A 150 kg machinery skate needs handling points on its sides for lifting it and lashing it on a truck. Each one swings by hand and hangs flat when not in use. Datum: the swing axis, which lies level, 8.5 mm off the side wall and 112 above the floor.

- Two U-shaped lugs hold it to the wall. Each is 12 thick, with 58 between them, and their slots are 17 wide.
- Below the axis a wheel axle's end plate stands out from the wall. It is centred 47 down, reaches 70 down, and 47 to one side.
- The part must hang round that plate without touching it, and stay 15 above the floor.
- A hook up to 40 thick must go in.
- Load: 2 kN from a sling or strap, at any point.
- Workshop and outdoor transport. 800 a year.

A closed ring of round bar can turn in the lugs and take a hook anywhere. The bar is S355, 16 mm thick, which leaves 1 mm of play in the slots and 0.5 to the wall.

The axle's end plate sets the size. On its centreline the ring is 146 wide and 79 high, so its opening is 130 x 63. The lower side then hangs 1 mm below the plate and 25 above the floor. Bending and welding can use up that 1 mm, so the height is held to 79 +2/0, and a jig holds the lugs within 0.5 of their height over the axle while they are welded. At least 0.5 mm is then left under the plate, and at 81 the ring still hangs 22.5 above the floor or more.

If the far side is taken as a beam on its ends, 2 kN in its middle gives at most 2 kN × 146 / 4 = 73 N m. Over 402 mm³ that is 182 MPa, about half of yield.

Four bends of 35 mm radius leave the hinge side straight for 38 each way from its middle, so the lugs hold it almost wholly on straight bar. The ends meet in the middle of that side, between the lugs, and are flash butt welded through the whole section. The flash is then trimmed flush all round, as the wall is only 0.5 away.

The part in build123d (millimetres):

```python
"""Tow ring."""

from functools import cache
from build123d import *

RING_BAR, RING_L, RING_H, RING_R, RING_SEAM = 16, 146, 79, 35, 0.2


@cache
def make_tow_ring():
    """Bent from bar and flash butt welded through its whole section between the lugs, where a pull bends it least; that side lies on the x axis, and the ring hangs toward -y. The weld fills the 0.2 gap drawn at the seam."""
    x = RING_L / 2
    with BuildPart() as ring:
        with BuildLine() as path:
            FilletPolyline((RING_SEAM / 2, 0), (x, 0), (x, -RING_H), (-x, -RING_H), (-x, 0), (-RING_SEAM / 2, 0), radius=RING_R)
        with BuildSketch(Plane((RING_SEAM / 2, 0, 0), z_dir=(1, 0, 0))):
            Circle(RING_BAR / 2)
        sweep(path=path.wire())
    return ring.part


result = make_tow_ring()
```
